This is the side plate of a pallet truck's lifting carriage, which holds the batteries and carries the forks. Sizes run back from the rear face of the carriage's heel plate and up from the floor, forks down. A 30 mm crank shaft turns in a bush of 34 mm outside diameter, 15 mm long, at 168 back and 41 up; it presses toward the heel plate with 21 kN, or 30 in an overload. A 20 mm link pin sits at 153 back and 630 up and takes 4 kN. It must not turn: a notch in its head, 17 mm from its axis, takes an M6 screw head. The chassis wall stands 208 back, and from 90 up fingers need a 25 mm gap. The floor plate's edge stands 204 back, at 46 to 61 up. The carriage rises 120 mm; on the way it swings up to 12 mm away from the wall, and at the top it is as far back as at the bottom. Keep 15 mm above the floor. The battery tray meets the inner face at 200 to 208 up. Two per truck, 400 a year.

One plate joins both pivots, the tray and the heel plate, so the distance between shaft and link pin is cut into a single piece. It is 15 mm S355, laser cut: as thick as the bush is long, with 30,000/(34 × 15) = 59 MPa under the bush in an overload.

The rear edge runs 183 mm back, which leaves the 25 mm for fingers. Only the foot reaches 198 mm back, to surround the shaft. With the forks down it lies below 90 mm, but it rises with them into the finger zone, and at full lift it stands 208 - 198 = 10 mm from the wall: 15 mm short of the gap, and able to crush a finger. No shape of foot cures this while the shaft stays where the brief puts it: the bush alone reaches 168 + 17 = 185 mm back, which leaves 23 mm. The choice is therefore the lead engineer's, and no plate is cut before it is made. The proposal is to move the whole crank shaft 15 mm forward, to 153 mm back, and the foot's rear edge with it, to 183 mm. The levers' pivots on the chassis would move as far, the pull rods would become 15 mm shorter, and the fork blades would start 10 mm further forward to clear the shaft. Until that is decided, the model keeps to the brief, with the shaft at 168 mm back and the foot's rear edge at 198 mm. The underside there is 19 mm above the floor, so just 5 mm of steel lies below the bore. That is acceptable because the shaft presses toward the heel plate, where the plate is solid.

The top rises to 658 mm around the link pin and drops to 580 mm at the heel.

The shaft bore is finished in line after welding, with two 5.5 mm holes to hold the plate for boring. The link pin's hole is reamed, with an M6 thread beside it.

The model, in build123d:

```python
"""Carriage cheek.

y points to the fork tips and z up from the floor; the heel plate's rear face is at y = -22.
"""

import math
from build123d import *

BACK_Y = -242  # inner face of the rear wall
WALL_T = 12
WALL_BACK = BACK_Y + WALL_T
FORK_TOP = 85
FORK_H = 55
HEEL_Y = -12
HEEL_T = 10
CARRIAGE_TOP = 580
LUG_FRONT = -220
CARRIAGE_FRONT = WALL_BACK + 25  # ISO 13854 gap for fingers
HEEL_IN = HEEL_Y - HEEL_T
CHEEK_T = 15
HORN_TOP = 658
CHEEK_HORN = [(-60, CARRIAGE_TOP, 3), (-83, HORN_TOP, 6), (CARRIAGE_FRONT, HORN_TOP)]
CRANK = (-190, 41)
SHAFT_D = 30
LINK_END = (CARRIAGE_FRONT + 30, 630)
BUSH_OD = {20: 23, 25: 28, 30: 34}
LOCK_OFFSET = 7
CLEAR = {3: 3.4, 4: 4.5, 5: 5.5, 6: 6.6, 8: 9, 10: 11, 12: 13.5}


def side(x):
    """Sketch plane with u = y and v = z."""
    return Plane.YZ.offset(x)


def corner(before, at, after):
    """Start, middle and end of the arc that rounds a corner."""
    p = Vector(at[:2])
    if len(at) < 3:
        return [p]
    a, b = (Vector(before[:2]) - p).normalized(), (Vector(after[:2]) - p).normalized()
    half = math.acos(a.dot(b)) / 2
    return [p + a * (at[2] / math.tan(half)), p + (a + b).normalized() * (at[2] / math.sin(half) - at[2]), p + b * (at[2] / math.tan(half))]


def track(points, closed=False):
    """Lines and arcs through the corners."""
    n = len(points)
    turns = [corner(points[k - 1], p if closed or 0 < k < n - 1 else p[:2], points[(k + 1) % n]) for k, p in enumerate(points)]
    edges = []
    for k, turn in enumerate(turns):
        if len(turn) == 3:
            edges.append(Edge.make_three_point_arc(*turn))
        if (closed or k < n - 1) and (turn[-1] - turns[(k + 1) % n][0]).length > 1e-6:
            edges.append(Edge.make_line(turn[-1], turns[(k + 1) % n][0]))
    return Wire(edges)


def sketch(points, plane=Plane.XY):
    turning = sum(a[0] * b[1] - a[1] * b[0] for a, b in zip(points, [*points[1:], points[0]]))
    return Face(track(points if turning > 0 else points[::-1], True)).moved(plane.location)


def pad(points, plane, depth, mode=Mode.ADD):
    extrude(sketch(points, plane), depth, dir=plane.z_dir, mode=mode)


def bosses(d, spots, plane, depth, mode=Mode.ADD):
    extrude([Face(Wire.make_circle(d / 2)).moved(plane.location * Pos(*spot)) for spot in spots], depth, dir=plane.z_dir, mode=mode)


def holes(d, spots, plane, depth):
    bosses(d, spots, plane, depth, Mode.SUBTRACT)


def lock_screw(spot, d):
    """Where the M6 screw stands that keeps a slip pin from turning."""
    return spot[0] + d / 2 + LOCK_OFFSET, spot[1]


def pin_seat(spot, d, t):
    holes(d, [spot], side(0), t)
    holes(6, [lock_screw(spot, d)], side(0), t)


FIXTURE_HOLES = [(-140, 45), (-60, 55)]  # hold the plate for boring
LUG_FOOT = [(LUG_FRONT, 19, 20), (CRANK[0] + 40, 19), (HEEL_IN, FORK_TOP - FORK_H)]

with BuildPart() as cheek:
    pad([*LUG_FOOT, (HEEL_IN, CARRIAGE_TOP), *CHEEK_HORN, (CARRIAGE_FRONT, 80, 10), (LUG_FRONT, 60, 10)], side(0), CHEEK_T)
    holes(BUSH_OD[SHAFT_D], [CRANK], side(0), CHEEK_T)
    holes(CLEAR[5], FIXTURE_HOLES, side(0), CHEEK_T)
    pin_seat(LINK_END, 20, CHEEK_T)

result = cheek.part
```
